Six electrical units of a vehicle, among them a motor controller that sheds roughly 125 W through its 190 × 130 mm foot, need a common base that passes their heat to a 2 mm steel floor. From the base's centre, M6 screws come up through the floor at (±267, ±87), tubes cross the floor at y 105 and −255, and the side walls are at x ±312. The units' feet are 4.5 mm thick and held by M4 × 10 screws at (−103, ±55), (73, ±55), (−175, 84), (−175, −4), (−245, ±58), (135, 0), (225, 0), (−123, 83), (−7, 83), (112, −70) and (248, −70); the box is dry but shaken, and 30 bases are made a year.

Thin steel spreads heat poorly, so the controller would heat only the patch of floor beneath it. An aluminium plate of 560 × 200 mm has 4.5 times the area of the controller's foot and passes the heat to that much more floor.

I choose 5052-H32, 6 mm thick. The M4 × 10 screws reach 5.5 mm into it past the feet, which is enough thread in aluminium, and their tips stay 0.5 mm short of the floor. All fourteen threads are tapped straight through the plate, and none of these screws pierces the floor.

Four 6.6 mm holes near the corners take the M6 screws from below. The plate's edge stays 5 mm clear of the nearer cross tube, and the corners have an 8 mm radius.

The plate is laser-cut, then tapped. It stays uncoated, because paint between the feet and the metal would hold back heat.

CAD program (CadQuery, mm):

```python
"""Rear heat plate."""

import cadquery as cq

HULL_W = 630
SIDE_T = 3
SIDE_X = HULL_W / 2
IN_X = SIDE_X - SIDE_T
PAD_T = 12
REDUCER_L = 160
REDUCER_X = IN_X - PAD_T
MOTOR_X = REDUCER_X - REDUCER_L
MOTOR_BOX = -155
PLATE_L, PLATE_W, PLATE_T, PLATE_Y, PLATE_FIX = 560, 200, 6, 275, (534, 174)
CONTROLLER_AT, CONTACTOR_AT, FUSE_AT, CONVERTER_AT = (MOTOR_X + MOTOR_BOX, PLATE_Y), (-175, PLATE_Y + 40), (-245, PLATE_Y), (180, PLATE_Y)
RELAY_AT = (-65, PLATE_Y + 83)
RELAY_FIX = (116, 0)
SAFETY_AT = (180, PLATE_Y - 70)
SAFETY_FIX = (136, 0)
CONTROLLER_FIX, CONTACTOR_FIX, FUSE_FIX, CONVERTER_FIX = (176, 110), (0, 88), (0, 116), (90, 0)


def corners(size, at=(0, 0)):
    return sorted({(at[0] + i * size[0] / 2, at[1] + k * size[1] / 2) for i in (-1, 1) for k in (-1, 1)})


REAR_FIX = corners(CONTROLLER_FIX, CONTROLLER_AT) + corners(CONTACTOR_FIX, CONTACTOR_AT) + corners(FUSE_FIX, FUSE_AT) + corners(CONVERTER_FIX, CONVERTER_AT)
REAR_FIX += corners(RELAY_FIX, RELAY_AT) + corners(SAFETY_FIX, SAFETY_AT)

holes = [(6.6, corners(PLATE_FIX)), (4, [(x, y - PLATE_Y) for x, y in REAR_FIX])]

plate = (
    cq.Workplane("XY")
    .box(PLATE_L, PLATE_W, PLATE_T, centered=(True, True, False))
    .edges("|Z")
    .fillet(8)
)
for d, places in holes:
    plate = plate.faces(">Z").workplane(origin=(0, 0, 0)).pushPoints(places).hole(d)

result = plate
```
